Two 10 mm stainless tie rods hold the skids of an underwater vehicle together, and each rod end must be fixed to the inner face of a side frame: 240 fixings a year, for sea water. The rod's axis is square to the frame, 46 mm above the ground; its end has 12 mm of M10 thread and stops 1 mm short of the face. The frame is 15 mm HDPE, 42 mm high there, with a hump that backs the fixing up to 58 mm over a width of 64 mm, and it will be drilled to suit. Set down hard on one side, the vehicle may pull on a rod with 500 N, and nothing may come within 5 mm of the ground.

HDPE won't hold an M10 thread under load, and the rod ends short of the frame, so it can't take a nut outside. It screws into an aluminium block instead, which is held by four M5 screws.

The block is sawn from 12 mm flat bar, as thick as the rod's thread is long. At 62 x 50 mm it fits the hump and ends 8 mm above the ground.

The M5 holes are 44 mm apart and stand at heights of 18 and 38 mm, below the rod. The rod therefore also tips the block: 500 × 18 = 9 N m, or 225 N more on each upper screw. With its direct share of 125 N that is 350 N, about 6 MPa under a 10 mm washer, which the plastic bears. All holes are tapped through, so screws go in from outside and no nuts are needed. Once fixed, the blocks keep the rod from unscrewing.

The model, in CadQuery:

```python
"""Rod cleat. The origin is the block's middle, 33 mm above the ground; y points up, z at the frame."""

import cadquery as cq

TIE_Z = 46
TIE_D = 10
CLEAT_W, CLEAT_H, CLEAT_T, CLEAT_Z = 62, 50, 12, 33
CLEAT_SCREWS = [(x, z) for x in (-22, 22) for z in (18, 38)]
SCREW_D = 5

cleat = (
    cq.Workplane("XY")
    .box(CLEAT_W, CLEAT_H, CLEAT_T)
    .faces(">Z")
    .workplane(origin=(0, 0, 0))
    .pushPoints([(x, z - CLEAT_Z) for x, z in CLEAT_SCREWS])
    .hole(SCREW_D)
    .faces(">Z")
    .workplane(origin=(0, 0, 0))
    .center(0, TIE_Z - CLEAT_Z)
    .hole(TIE_D)
)

result = cleat
```
